An 80 g battery pack is strapped against the underside of a small quadcopter's floor. It must not rest on the screw heads there, nor slide. Two pads do this, one toward the nose and one toward the tail, and I want one part for both places.

Datum is the nose pad's centre, x right, y aft, in mm. Button heads 3.6 across and 1.2 high sit at (±12.75, 0.25) and (±9, −7.5). The strap's slots begin at y = 7. A button inside the craft is pressed with a 2.5 pin through the pad's centre. The tail pad has the same heads beside it, mirrored, and more room beyond. 8,000 a year.

Rubber grips the pack and takes up its uneven wrapping. Cut from 2 mm sheet, it holds the pack 0.8 mm clear of the 1.2 mm heads, which leaves something for squeeze under the strap.

The heads set the outline. The side pair leaves 21.9 mm between them, so the pad is 21 mm wide. The pair toward the nose comes to 5.7 mm from the centre, so the pad reaches 5.5 mm each way, 11 mm in all. That also stays 1.5 mm short of the strap's slots.

It is flat with 2 mm corner radii, which suits a steel-rule die and gives the glued edge no sharp corner to peel from. A 3 mm hole in the middle passes the pin. Since the shape is symmetrical, the same pad fits at the tail, where the hole does no harm.

The model, in CadQuery:

```python
"""Battery pad."""

import cadquery as cq

CAP_HEAD = 2
BASE_Z = CAP_HEAD  # the pad's thickness
BOOT_HOLE = 3
PAD_SIZE = (21, 11, BASE_Z)
PAD_R = 2

result = (
    cq.Workplane("XY")
    .box(*PAD_SIZE, centered=(True, True, False))
    .edges("|Z")
    .fillet(PAD_R)
    .faces(">Z")
    .workplane()
    .hole(BOOT_HOLE)
)
```
